The mop module of a cleaning robot hangs in a drawer by four steel pins of 10 mm diameter, and every pin needs a guide on the outside of the drawer's wall: 1,600 a year. The guide lets its pin move 11 mm up and down, stops it at both ends, and leaves about 1 mm fore and aft so that the module can tilt. Each pin stands 4.5 mm out of the wall, which is 1.5 mm stainless sheet, cut open 11.5 mm wide from its lower edge to 12 mm above the middle of the travel. If the mop strikes a sill, one guide takes 120 N fore and aft. It is always wet, and has to come off when the module is removed.

The thin wall would wear and is open at the bottom, so the guide has to close the slot and carry the pin. I use a plate of 5 mm stainless steel, a little thicker than the pin's reach, so the pin's end stays inside it. The pin bears on about 4 mm of its flank instead of the wall's 1.5 mm, so both wear more slowly.

The slot is 11 mm wide and 21.1 mm long, which gives the pin 11.1 mm of travel and 1 mm of play fore and aft. Its round ends are the stops.

The plate measures 30 x 42 mm. Four M3 screws, in nuts pressed into the wall from inside, sit 21 mm apart across and 32 mm apart in height, outside the opening in the wall and clear of the slot's ends. With them out, the plate pulls off sideways over the pin and the module drops free.

Laser cutting gives the outline and slot; the screw holes are drilled. Tumbling smooths the running faces, and passivating replaces a coating that the pin would rub off.

The part in CadQuery (millimetres):

```python
"""Float guide. The origin is the middle of the travel; y points up, and z = 0 lies on the outside of the drawer's wall."""

import cadquery as cq

clearance = {3: 3.4, 4: 4.5, 5: 5.5, 6: 6.6, 8: 9}
fitting_size = (30, 42)
fitting_t = 5
fitting_holes = (21, 32)
pin_d = 10
mop_float = 11

w, h = fitting_size
result = (
    cq.Workplane("XY")
    .rect(w, h)
    .extrude(fitting_t)
    .edges("|Z")
    .fillet(3)
    .cut(cq.Workplane("XY").slot2D(pin_d + mop_float + 0.1, pin_d + 1, 90).extrude(fitting_t))
    .cut(
        cq.Workplane("XY")
        .rarray(*fitting_holes, 2, 2)
        .circle(clearance[3] / 2)
        .extrude(fitting_t)
    )
)
```
